We need 20,000 of these a year: two identical pieces, face to face, form the body of a 2 inch sanitary valve. Heights are from the joint face, radii from the pipe's axis.

- Tube to weld on: 50.8 mm outside, 47.5 inside.
- Rubber seat: 59.8 outside, 47.5 bore, 10.6 high, to be squeezed to 10. Its end lip, 52.4 to 56 across, rises to 11.5.
- Stems of 12.9 lie in the joint plane, on opposite sides. Each runs in a sleeve 15.95 across, from radius 30 to 42.8, that must not move outward far.
- A latch plate sits on a flat 50 from the axis. Its lugs, 21.1 apart, 20 wide and 9 long, straddle the pair with 0.1 play.
- Opposite, a plug with a 14 shank seats at radius 51.5; its 14.9 barb snaps in at 44.7.

Pressure is 10 bar, tested at 15, with steam at 130 °C. Wetted faces Ra 0.8 µm.

The piece is stainless 316L, drop forged, turned from both sides, milled on the joint face, polished and passivated. From bar it would start at 1.7 kg and end near 0.5 kg.

The latch plate's 21.1 mm slot less 0.1 of play sets each flange at 10.5 mm. The seat needs a recess 60 mm across and 10 deep, with a groove to 12 for its lip. That is deeper than the flange, so a 74 mm step runs on to 14.5 and leaves 2.5 mm of steel over the groove. The lugs end at radius 41, clear of the step.

At 15 bar the joint is pushed apart by 4.2 kN over the 60 mm recess. Four M8 screws on an 89 mm circle take 1.06 kN each. The stub keeps the tube's 1.65 mm wall, at 22 MPa.

The stem way is 16 mm wide for the sleeves and closes through a ball-shaped end to 14 mm. That shoulder holds the sleeve in and catches the plug's barb.

CAD program (OpenSCAD, mm):

```openscad
// Body half.

$fn = 96;

TUBE_OD = 50.8;  // mates with 2 inch sanitary tube, ASTM A270 / 3-A, wall 1.65
TUBE_ID = 47.5;
HALF_LENGTH = 25.5;
FLANGE_D = 103;
FLANGE_H = 10.5;
STEP_D = 74;
STEP_H = 14.5;
STUB_FILLET = 3;
EDGE = 0.4;
BOLT_CIRCLE = 89;
BOLT_HOLE = 8.5;
BOLTS = 4;
FLAT_X = 50;  // seating of the notch plate, from the pipe's axis
RECESS_D = 60;
RECESS_H = 10;
LAND_EDGE = 0.3;
KEY_W = 4;  // groove for the seat's lip
KEY_H = 12;
STEM_WAY_D = 14;
BUSH_SEAT_D = 16;
BUSH_SEAT_END = 42;

bore = TUBE_ID / 2;
stub = TUBE_OD / 2;
step = STEP_D / 2;
rim = FLANGE_D / 2;
recess = RECESS_D / 2;

module half() {
    rotate_extrude($fn = 192)
        polygon(concat(
            [
                [recess + EDGE, 0],
                [rim - EDGE, 0],
                [rim, EDGE],
                [rim, FLANGE_H - EDGE],
                [rim - EDGE, FLANGE_H],
                [step, FLANGE_H],
                [step, STEP_H - EDGE],
                [step - EDGE, STEP_H]
            ],
            [
                for (a = [270:-5:180])
                    [stub + STUB_FILLET, STEP_H + STUB_FILLET] + STUB_FILLET * [cos(a), sin(a)]
            ],
            [
                [stub, HALF_LENGTH],
                [bore, HALF_LENGTH],
                [bore, RECESS_H + LAND_EDGE],
                [bore + LAND_EDGE, RECESS_H],
                [recess - KEY_W - LAND_EDGE, RECESS_H],
                [recess - KEY_W, RECESS_H + LAND_EDGE],
                [recess - KEY_W, KEY_H],
                [recess, KEY_H],
                [recess, EDGE]
            ]
        ));
}

module bolt_holes() {
    for (i = [0:BOLTS - 1])
        rotate(45 + i * 360 / BOLTS)
            translate([BOLT_CIRCLE / 2, 0, 0])
                cylinder(d = BOLT_HOLE, h = 2 * HALF_LENGTH, center = true);
}

// Stem way, with a ball-ended seat for each bush
seat_r = BUSH_SEAT_D / 2;
way_r = STEM_WAY_D / 2;
ball_end = acos(way_r / seat_r);  // angle where the ball runs into the stem way
ball_steps = 8;

module way() {
    rotate([0, 90, 0])
        rotate_extrude()
            polygon(concat(
                [[0, 0], [seat_r, 0]],
                [
                    for (i = [0:ball_steps])
                        let (a = ball_end * i / ball_steps)
                            [seat_r * cos(a), BUSH_SEAT_END + seat_r * sin(a)]
                ],
                [[way_r, rim + 1], [0, rim + 1]]
            ));
}

module beyond_flat() {
    translate([FLAT_X, -FLANGE_D, -FLANGE_D])
        cube([FLANGE_D, 2 * FLANGE_D, 2 * FLANGE_D]);
}

difference() {
    half();
    bolt_holes();
    way();
    mirror([1, 0, 0]) way();
    beyond_flat();
}
```
